Where a bent pump line meets the tool's pump tee, it needs an end that takes a standard KF40 clamp and centring ring. The standard asks for 55 mm outside, a recess of 41.2 mm and a 15° slope behind the rim for the clamp. The line is stainless tube, 40 mm outside with a 2 mm wall, and its squared end lies 6 mm behind the flange's seal face. The joint must be vacuum tight, with room air outside, and the clamp must close without touching the weld. Each chamber has two such ends, so 200 are needed a year.

The standard settles the front: a 55 mm rim 3 mm thick, the recess 2.5 mm deep, and the 15° back on which the clamp draws. My choices are behind it.

The slope runs down to a 44 mm hub, which goes on to 10 mm from the face. That puts the weld 5.5 mm behind the end of the slope. A socket of 40.1 mm, 4 mm deep, takes the tube and sets it square without a jig. The lip round it is 1.95 mm thick, nearly the tube's own wall, so both edges melt evenly under TIG.

The bore narrows to 35 mm, which gives the tube a shoulder to stop on and leaves 3.5 mm of metal between socket and recess. The piece is turned from 304L to suit the tube: hub, taper and socket first, then the seal face and recess.

The part in CadQuery (millimetres):

```python
"""KF40 flange."""

import math
import cadquery as cq

PORT_BORE = 35
PIPE_D = 40
PIPE_SOCKET = 4
KF_D, KF_RIM, KF_RECESS, KF_RECESS_DEEP, KF_HUB, KF_L, KF_TAPER = 55, 3, 41.2, 2.5, 44, 10, 15  # KF40 flange


def turned(*profile):
    """A closed profile of (diameter, z), turned about z."""
    return (
        cq.Workplane("XZ")
        .polyline([(d / 2, z) for d, z in profile])
        .close()
        .revolve(360, (0, 0), (0, 1))
    )


def make_kf40_flange():
    back, socket = KF_RIM + (KF_D - KF_HUB) / 2 * math.tan(math.radians(KF_TAPER)), PIPE_D + 0.1
    return turned(
        (KF_RECESS, 0), (KF_D, 0), (KF_D, KF_RIM), (KF_HUB, back), (KF_HUB, KF_L), (socket, KF_L), (socket, KF_L - PIPE_SOCKET),
        (PORT_BORE, KF_L - PIPE_SOCKET), (PORT_BORE, KF_RECESS_DEEP), (KF_RECESS, KF_RECESS_DEEP),
    )


result = make_kf40_flange()
```
